Between a 300 °C plate and the floor of a spill tray, something must cut the heat that reaches the floor. It may not shed fibres, soak up solvent or trap drips from the plate's edge.

Positions are from the plate's centre, heights from the tray's floor:

- The plate is 202 mm square, with its underside at about 17.
- Four posts, 8 mm thick, stand at x = -75.9 and 78.1, y = ±77. The part rests on nuts at height 4 and is held down by ceramic spacers 14 mm in diameter. Up to 1 mm may be added between them.
- A 25 mm pipe at the centre, with the lead guide on its mouth, rises to 7, and an earth stud at (-42, 0) to 10.
- Live terminals hang from the plate over x = 23 to 77, y = ±4, with their lowest point at 8. They need at least 6 mm to earthed metal.

Yearly need: 300.

Much of the heat crosses such a gap by radiation, so a bright metal sheet with still air on both sides does the job without fibre. I take 0.8 mm 304, laser cut flat and passivated. It fits the 1 mm allowed at the posts and does not absorb solvent.

It is 190 mm square, 6 mm less than the plate on each side, so drips from the plate's edge fall past it into the tray.

The holes are 8.5 mm on the 8 mm posts. The spacers cover them.

One window, 140 x 32 mm and centred at x = 15, clears everything in the middle. The pipe and the earth stud pass up through it. It also lies under the live terminals. Solid sheet there would have its top at 4.8, only 3.2 mm below them. With the window the nearest metal below is the floor, 8 mm away. The price is an unshielded strip of floor.

The model, in CadQuery:

```python
"""Heat shield. The origin is under the plate's centre, on the shield's underside, 4 above the tray's floor."""

import cadquery as cq


def square(half):
    return [(x, y) for x in (-half, half) for y in (-half, half)]


NECK = 8
NECK_BORE = NECK + 0.5
LID_T = 1.2
LID_PLAY = 1  # round the tray
TRAY_INSET = LID_T + LID_PLAY  # the tray stands this far inside its lid, but flush with it at the rear (+x)
POSTS = [(x + TRAY_INSET / 2, y) for x, y in square(77)]  # centred under the tray
PLATE_R = 6
SHIELD, SHIELD_T, SHIELD_WINDOW, SHIELD_WINDOW_X = 190, 0.8, (140, 32), 15

window = (
    cq.Workplane("XY")
    .center(SHIELD_WINDOW_X, 0)
    .rect(*SHIELD_WINDOW)
    .extrude(SHIELD_T)
    .edges("|Z")
    .fillet(10)
)

posts = cq.Workplane("XY").pushPoints(POSTS).circle(NECK_BORE / 2).extrude(SHIELD_T)

result = (
    cq.Workplane("XY")
    .rect(SHIELD, SHIELD)
    .extrude(SHIELD_T)
    .edges("|Z")
    .fillet(PLATE_R)
    .cut(window)
    .cut(posts)
)
```
